This is the front face of a fan-cooled power module. It lets air in and keeps fingers out. Positions are from the middle of the front, in mm, with x to the right and y up.

1. It covers a flat plate, 110 x 41 and 3 thick.
2. The plate has two air openings, 37.2 across with four flats, 36.2 apart each way, at x ±27.5. Fans with 35.5 bores start 9.5 behind the plate's front.
3. The plate has 5.1 holes at (-47, 14.5), (-47, -14.5) and (47, -14.5). A 1.2 sheet behind it has 2.4 holes on the same centres.
4. Three round lenses, 5.7 across, pass through at x 0 and y 0 and ±9.2. They end 3 in front of the plate.
5. A latch plug sits at (49.3, 14.5). It is 8 high and 8 wide, round on the left and square on the right with 2 corner radii. Its head, 9 high and 10 wide, lies on the face.
6. No 12 mm finger may enter, and a thumb may push either inlet with 100 N.
7. It must be flame-retardant. We need 20,000 a year.

The face has to be open to air and still bear a thumb, so each inlet gets a lattice and not a mesh. I mould it in PC-ABS V0, with a face mostly 1.8 mm thick and about 1 degree of draft. The lattice's front 2.2 mm, the lens holes and the latch hole have it too: the ribs narrow and the holes widen to the front by 0.03 to 0.04 mm a side. With straight sides they would scrape on the steel as the mould opens.

- **Guard:** a diamond frame holds a cross, a smaller diamond and a hub. The largest gap passes a circle of about 7 mm.
- **Strength:** the cross ribs are 1.7 mm wide, 1.6 at their front and back edges, and 5.4 mm deep, because a keel runs 3.2 mm back into the inlet. Two ribs share 100 N: 50 x 24.8 / 4 = 310 N mm, over 1.6 x 5.4² / 6 = 7.8 mm³, gives 40 MPa. The frame's sides, 1.9 x 3.3 mm, take 25 N each over 22 mm, or 40 MPa. Without the keel the ribs would be 2.2 mm deep and see over 200 MPa, which would break them.
- **Collars:** each inlet is lined 2.9 mm back through the plate.
- **Fixing:** three bosses, 4.6 mm across, take thread-forming screws from behind, so no screw shows. The latch takes the fourth corner.

The model, in CadQuery:

```python
"""Bezel."""

import cadquery as cq

WIDTH = 110
HEIGHT = 41
MID = HEIGHT / 2
BEZEL_T, BEZEL_WALL, BEZEL_RIM, PLATE_T, CORNER_R = 2.5, 1.8, 1.4, 3, 0.6
INLET_D, INLET_X = 34.5, 27.5
INLETS = [(-INLET_X, 0), (INLET_X, 0)]
COLLAR_D, COLLAR_FLATS, BORE_FLATS = 36.7, 35.7, 33.3  # lines each inlet through the plate
GUARD, GUARD_RIB, GUARD_H = 26.7, 1.9, 1.5  # the diamond's side, its rib, and how far it stands out
LOOP, LOOP_RIB, CROSS_RIB, HUB_D, LATTICE_H = 11.8, 1.2, 1.7, 5.2, 0.4
KEEL = 3.2  # the cross is this much deeper at the back, to bear a thumb
NECK_W, FORK_X, FORK_SPREAD = 4.2, 20.5, 5.8
BOSS_D, BOSS_L, BOSS_HOLE, BOSS_X, BOSS_UP = 4.6, PLATE_T - 0.2, 1.45, 47, 14.5
BOSSES = [(-BOSS_X, BOSS_UP), (-BOSS_X, -BOSS_UP), (BOSS_X, -BOSS_UP)]
LENS_D = 5.6
LENS_PITCH = 9.2
LENSES = [(0, LENS_PITCH), (0, 0), (0, -LENS_PITCH)]
LATCH = (49.3, 14.5)
PAD_W = 9


def level(z):
    return cq.Workplane("XY", origin=(0, 0, z))


def rounded(width, height, radius):
    return cq.Sketch().rect(width, height).vertices().fillet(radius)


def flatted(d, flats, z, height):
    """A drafted round plug with four flats, from z."""
    square = level(z).rect(flats, flats).extrude(height, taper=1)
    return level(z).circle(d / 2).extrude(height, taper=1).intersect(square)


def cones(points, z, bottom, top, height):
    cone = cq.Solid.makeCone(bottom, top, height)
    return level(z).pushPoints(points).eachpoint(lambda loc: cone.moved(loc))


def spigot_outline(grow=0):
    r, flat = 4 + grow, 2  # flat: half the straight part of the square end
    return (
        cq.Workplane("XY", origin=(*LATCH, 0))
        .moveTo(0, r)
        .threePointArc((-r, 0), (0, -r))
        .hLineTo(flat)
        .tangentArcPoint((r, -flat), relative=False)
        .vLineTo(flat)
        .tangentArcPoint((flat, r), relative=False)
        .close()
    )


def rib(*stations, turn=0):
    """A rib on the bezel's face through stations (x, y, width, height)."""
    wires = []
    for x, y, width, height in stations:
        top = max(width / 2 - 0.5 * height - 0.1, 0.15)
        points = [
            (x, y - width / 2, BEZEL_T),
            (x, y + width / 2, BEZEL_T),
            (x, y + top, BEZEL_T + height),
            (x, y - top, BEZEL_T + height),
        ]
        wires.append(cq.Wire.makePolygon([cq.Vector(*p) for p in points], close=True))
    solid = cq.Solid.makeLoft(wires, True)
    return cq.Workplane(obj=solid).rotate((0, 0, 0), (0, 0, 1), turn)


def guard():
    """The diamond over the right inlet, with its lattice and the ribs that run out from its corners."""
    back, top, rim = BEZEL_T - BEZEL_WALL, BEZEL_T + GUARD_H, INLET_D / 2 + 0.05
    depth = BEZEL_WALL + LATTICE_H
    bar = GUARD - GUARD_RIB
    hole = LOOP - 2 * LOOP_RIB

    # drawn square to the axes, then turned to a diamond; its ribs narrow to the front and, in the keel, to the back
    lattice = (
        level(back).placeSketch(rounded(LOOP, LOOP, 1.8)).extrude(depth, taper=1)
        .cut(level(back + depth).placeSketch(rounded(hole, hole, 0.7)).extrude(-depth, taper=1))
        .union(level(back).rect(bar, CROSS_RIB).extrude(depth, taper=1))
        .union(level(back).rect(CROSS_RIB, bar).extrude(depth, taper=1))
        .union(level(back).circle(HUB_D / 2).extrude(depth, taper=1))
        .edges(">Z")
        .fillet(0.3)
        .union(level(back).rect(GUARD, CROSS_RIB).extrude(-KEEL, taper=1))
        .union(level(back).rect(CROSS_RIB, GUARD).extrude(-KEEL, taper=1))
    )
    inside = GUARD - 2 * GUARD_RIB
    part = (
        level(back).placeSketch(rounded(GUARD + 0.2, GUARD + 0.2, 2)).extrude(top - back, taper=2)
        .cut(level(top).placeSketch(rounded(inside, inside, 1.5)).extrude(back - top, taper=2))
        .edges(">Z")
        .fillet(0.45)
        .union(lattice)
        .rotate((0, 0, 0), (0, 0, 1), 45)
    )

    neck = GUARD_H - 0.1
    part = part.union(rib((rim, 0, NECK_W + 0.6, neck), (MID - 0.2, 0, NECK_W, 0.1), turn=90))
    part = part.union(rib((rim, 0, NECK_W + 0.6, neck), (rim + 1.6, 0, NECK_W - 1, 0.3), turn=-90))
    for turn, end, tip in ((0, WIDTH / 2 - INLET_X - 0.4, (0.5, 0.1)), (180, INLET_X, (1.5, 0.3))):
        part = part.union(rib((rim, 0, NECK_W + 0.4, neck), (FORK_X, 0, NECK_W, neck), turn=turn))
        for side in (-1, 1):
            part = part.union(
                rib((FORK_X, side * NECK_W / 5, 0.6 * NECK_W, neck), (end, side * FORK_SPREAD, *tip), turn=turn)
            )
    return part


hollow, right = BEZEL_T - BEZEL_WALL, guard().translate((INLET_X, 0, 0))

# hollow back, with lands round the openings
pocket = (
    level(0).placeSketch(rounded(WIDTH - 2 * BEZEL_RIM, HEIGHT - 2 * BEZEL_RIM, 1)).extrude(hollow, taper=1)
    .cut(level(hollow).pushPoints(INLETS).circle(MID - 0.7).extrude(-hollow, taper=1))
    .cut(level(hollow).pushPoints(BOSSES).circle(BOSS_D / 2 + 0.6).extrude(-hollow, taper=1))
    .cut(level(hollow).pushPoints([LATCH]).rect(PAD_W + 2, PAD_W + 2).extrude(-hollow, taper=1))
)
bezel = level(0).placeSketch(rounded(WIDTH, HEIGHT, CORNER_R)).extrude(BEZEL_T, taper=1).cut(pocket)

collar = flatted(COLLAR_D, COLLAR_FLATS, 0, -PLATE_T + 0.1)
for x, y in INLETS:
    bezel = bezel.union(collar.translate((x, y, 0)))

bezel = (
    bezel.union(cones(BOSSES, -BOSS_L, BOSS_D / 2 - 0.05, BOSS_D / 2, BOSS_L))
    .cut(cones(BOSSES, -BOSS_L, BOSS_HOLE / 2 + 0.03, BOSS_HOLE / 2 - 0.03, BOSS_L + BEZEL_T - 1))
    .cut(cones(INLETS, hollow, INLET_D / 2, INLET_D / 2 + 0.04, BEZEL_WALL))
)

bore = flatted(INLET_D + 0.1, BORE_FLATS, -PLATE_T, PLATE_T + hollow)
for x, y in INLETS:
    bezel = bezel.cut(bore.translate((x, y, 0)))

bezel = bezel.union(right).union(right.mirror("YZ"))
# the lens and latch holes widen to the front by 1 degree
bezel = bezel.cut(cones(LENSES, 0, LENS_D / 2 + 0.15, LENS_D / 2 + 0.22, BEZEL_T + GUARD_H))
bezel = bezel.cut(spigot_outline(0.1).extrude(BEZEL_T + GUARD_H, taper=-1))

result = bezel
```
